At the upper end of an easel's lid a rail closes the frame and steadies a sliding 20 x 10 mm mast, its long edges chamfered 1.5 mm, that grips the canvas. Heights are from the rail's lower edge: the mast passes through at the middle, between 9.5 and 19.5 mm, and a 15 N push at its head presses it on the end of its guide with 51 N; this guide, behind the rail, is 36 mm wide with its floor at 9.5 mm and has to be lined up with the opening, its end 3 mm inside the rail's inner face. The side rails, 230 mm apart, take the ends in rebates 10 mm wide and 6 mm deep, a 3 mm panel lies flush with the top at 23 mm with its edge 4.2 mm from the outer face, and two latch plates 97 mm either side of the middle have 2.2 x 6.5 mm screws 11 mm apart at 17 mm height; 20,000 a year.

A closed opening shuts the mast in on all four sides, and the beech under it keeps the rail whole. The push goes into the guide and the mast's clamp. The mortise is 21 x 10.7 mm with 2 mm corners, left by the cutter, and reaches from 9.3 to 20 mm. That gives the mast 0.5 mm of play at each edge and 0.7 mm in height, and leaves 9.3 mm of beech under it. The 51 N lands just behind, on the guide's end, whose floor is 0.2 mm higher. With the mast right out, its tightened clamp screw is 308 mm from the push and 91 mm from the guide's end: 15 x 308 / 91 = 51 N, of which the screw holds down 36 N. The housing is open below, so its glue passes the load on to the rail: 51 N on 350 mm2 of the guide's end grain is 0.15 N/mm2, little even for such a joint.

A housing 36.2 mm wide and 3 mm deep in the inner face sets the guide in line with the mortise.

The rail itself is moulded beech strip, 242 x 23 x 10 mm. Its top rebate, 3 mm high and 6 mm deep, seats the panel; the panel and the 4 mm lip that remains close the mortise above. The outer top edge is rounded to 2 mm. Latch screws get 1.6 x 6.2 mm pilot holes.

The part in CadQuery (millimetres):

```python
"""Lid top rail."""

import cadquery as cq

SIDES = (-1, 1)
WIDTH = 250
WALL, LIP = 10, 4  # a rebate leaves a lip
PLY, GROOVE, FIT = 3, 3, 0.2  # plywood, depth and play of its grooves
END_L = WIDTH - 2 * LIP
LID_H = 23
END_R = 2
PANEL_Z = LID_H - PLY
MAST_W = 20
MAST_T = 10
MAST_PLAY = 0.5
GUIDE_W = 36
MORTISE_R = 2
TRACK_W, TRACK_D = MAST_W + 2 * MAST_PLAY, MAST_T + MAST_PLAY
MORTISE_H = TRACK_D + FIT
LATCH_X = 97
LID_PLATE_Z = 8
PLATE_SCREWS = [(-5.5, 9), (5.5, 9)]
PILOT = (1.6, 6.2)
ON_FACE = (True, False, False)  # boards lie flat: grain along x, outer face on z = 0


def lid_strip(length, radius):
    """The moulding of the lid's frame: rounded outside, rebated for the panel."""
    rebate = cq.Workplane("XY", origin=(0, PANEL_Z, LIP)).box(
        length, PLY, WALL - LIP, centered=ON_FACE
    )
    return (
        cq.Workplane("XY")
        .box(length, LID_H, WALL, centered=ON_FACE)
        .faces("<Z")
        .edges(">Y")
        .fillet(radius)
        .cut(rebate)
    )


# sets the guide in line with the mortise
housing = cq.Workplane("XY", origin=(0, 0, WALL - GROOVE)).box(
    GUIDE_W + FIT, LID_H, GROOVE, centered=ON_FACE
)

mortise = (
    cq.Workplane("XY", origin=(0, PANEL_Z - MORTISE_H / 2, 0))
    .rect(TRACK_W, MORTISE_H)
    .extrude(WALL)
    .edges("|Z")
    .fillet(MORTISE_R)
)

pilots = (
    cq.Workplane("XY")
    .pushPoints([(s * LATCH_X + x, LID_PLATE_Z + y) for s in SIDES for x, y in PLATE_SCREWS])
    .circle(PILOT[0] / 2)
    .extrude(PILOT[1])
)

result = lid_strip(END_L, END_R).cut(housing).cut(mortise).cut(pilots)
```
